- Closes an underwater junction box and presses its gasket.
- The box's face is 140 × 100 mm. Its cavity is 116 × 76, which leaves a rim 12 mm wide.
- Six M4 threads lie in the rim: at 0 and ±64 along, and ±44 across, from the face's centre.
- The gasket is 2 mm thick and is to be squeezed by 0.4. It pushes back with roughly 1 MPa.
- The box stands in a wall opening with a 1 mm gap all round; the lid lies just outside that wall.
- Outside pressure: 5 m of water. The box is stainless.
- The lid comes off for service in the field.
- Quantity: 30 a year.

Water pressure hardly loads this lid: 0.05 MPa over the cavity gives about 6 MPa in a 5 mm plate. What matters is that it stays flat between screws, or the gasket leaks there.

The longest span is 88 mm, across each end. The gasket pushes with about 12 N/mm along the rim. A 30 mm strip of 5 mm plate, held at both screws but free to tilt there, bows by 5 × 12 × 88⁴/(384 × 200,000 × 312) = 0.15 mm, against 0.4 of squeeze. That leaves 0.25 of squeeze at mid-span, where the gasket still presses with about 0.6 MPa against the water's 0.05. At 2 mm thick the same push would bow the strip by over 2 and lose the seal.

The lid is a flat laser-cut plate of 304 stainless, passivated and unpainted, so no coating can lift under the gasket. Six 4.5 mm holes clear the M4 screws. At 142 × 102 mm it reaches 1 mm past the box on every side and covers the gap in the wall.

CAD program (CadQuery, mm):

```python
"""Box lid."""

import cadquery as cq

SIDES = (-1, 1)  # the long edges, at -y and +y
CLEAR = {3: 3.2, 4: 4.5, 6: 6.6, 8: 9, 10: 11, 12: 13.5, 20: 21, 26: 27, 30: 31}
BOX_L = 140
BOX_W = 100
LID_T = 5
LID_SCREWS = [(x, s * (BOX_W / 2 - 6)) for s in SIDES for x in (6 - BOX_L / 2, 0, BOX_L / 2 - 6)]
t = LID_T

result = (
    cq.Workplane("XY")
    .rect(BOX_L + 2, BOX_W + 2)
    .extrude(t)
    .edges("|Z")
    .fillet(2)
    .faces(">Z")
    .workplane(origin=(0, 0, t))
    .pushPoints(LID_SCREWS)
    .hole(CLEAR[4])
)
```
